Under a washbasin, the waste's shank passes through a hole in the overflow duct's floor. This seal keeps overflow water from leaking out there. Heights are from the floor's underside.

- The floor is moulded plastic, 6 thick. Its hole is 46.4 across below and 46.0 above.
- The shank is 41.9 across. It is threaded up to 1.4 and plain above. Water could creep down the thread.
- Slots that let the overflow into the shank begin at 5.9 and must stay open.
- A backnut with a flat 62 flange presses the seal up from below. Fitters start it by hand, without seeing it.
- Water up to 70 °C, bathroom cleaners, ten years without retightening.
- 20,000 a year.

A flat washer would seal the floor but leave the thread as a leak path. So the seal has two parts: a flange under the floor, and a cone that fills the gap round the plain shank.

The flange is 61 across and 3 thick, to be squeezed to 2.4. The cone's rubber is 2.7 thick in a gap of about 2.2, which squeezes it by about a fifth. The bore is 41.4, so it already grips the shank before the nut is tight.

The cone's top narrows to 44.4 across and finds the hole by itself. Fitted, it stays below the slots. The free seal is 6.8 tall and stands on the backnut, 2.4 below the floor, which brings its top to 4.4, and the rubber squeezed out of the gap lifts it by up to 1 more, to 5.4 at most. A cone 1.5 taller would reach about 6.9 and cover the lowest 1 of the slots. The shorter one still grips the plain shank, from 1.4 up to about 3.

EPDM stands hot water and cleaners. Compression moulding gives the cone as moulded skin, with the parting line at the flat face.

The part in FreeCAD (millimetres):

```python
"""Cone seal, drawn free. z = 0 is the backnut's face, 2.4 below the floor's underside. Its cone is squeezed between the hole and the waste's plain shank, so that no water follows the thread."""

import FreeCAD as App
import Part
from FreeCAD import Vector

G114 = (41.91, 2.309)
THICK_RUBBER = 3
THICK_SQUEEZED = 2.4
DRAIN_HOLE = 46
WASTE_D = 62

shank, hole, low = G114[0] / 2 - 0.25, DRAIN_HOLE / 2 + 0.5, (THICK_SQUEEZED - THICK_RUBBER) / 2

# The outline (r, z), revolved about the z axis
outline = [
    (shank, low),
    (WASTE_D / 2 - 0.5, low),
    (WASTE_D / 2 - 0.5, low + THICK_RUBBER),
    (hole, low + THICK_RUBBER),
    (hole - 0.2, 5),
    (hole - 1.3, 6.5),
    (shank, 6.5),  # stays below the waste's overflow slots when squeezed
]
points = [Vector(r, 0, z) for r, z in outline]
face = Part.Face(Part.makePolygon(points + points[:1]))
result = face.revolve(Vector(0, 0, 0), Vector(0, 0, 1), 360)

Part.show(result)
```
